Two of these hold a motor together lengthwise: an aluminium end shield, a steel tube and a second aluminium shield. Take the head's seat in the rear shield as zero. The bolt first passes a 5.5 mm hole. Then it runs along the inside of the tube, whose wall is 5 mm from its centre line, and past a magnet whose edge is 5.6 mm from it. At 194 mm it meets an M5 thread in the front shield, with a 7 mm countersink, 12 mm of thread and a drilled depth of 13.5 mm. The head lies in a pocket 16 mm wide and 3.5 mm deep and must not stand out of it. A socket has to fit round the head.

Tighten to about 2 kN each. Weight, shocks and thrust try to part the joint with at most 200 N a bolt. The motor warms by some 60 K. 24,000 a year.

No stock screw has this length with so low a head, and 24,000 a year pays for heading tools. Low-carbon heading steel is strong enough: 2 kN on the M5 thread's 14.2 mm² is 140 MPa.

The bolt is 204 mm long, so 10 mm enters the boss. Less the countersink, that is 9 mm of thread in aluminium, and the tip stays 2 mm short of the thread's end.

The shank is 4.5 mm, the thread's pitch diameter. The wire can then be rolled directly, and the last 20 mm rises to M5. A slim shank also stretches more, about 0.12 mm at 2 kN. Settling of a few hundredths, or the aluminium's growth when warm, then changes the clamp force less.

The hexagon is 8 mm across flats and 3.5 mm high: flush with the pocket, with room for a thin socket. Zinc plating guards the exposed head.

CAD program (CadQuery, mm):

```python
"""Through bolt."""

import math

import cadquery as cq

BOLT_L = 204
BOLT_WIRE, BOLT_THREAD, BOLT_HEAD = 4.5, 20, (8, 3.5)

bolt = (
    cq.Workplane("XY")
    .polygon(6, BOLT_HEAD[0] / math.cos(math.pi / 6))
    .extrude(BOLT_HEAD[1])
    .faces("<Z").workplane()
    .circle(BOLT_WIRE / 2)
    .extrude(BOLT_L - BOLT_THREAD)
    .faces("<Z").workplane()
    .circle(2.5)
    .extrude(BOLT_THREAD)  # M5, rolled
)

result = bolt
```
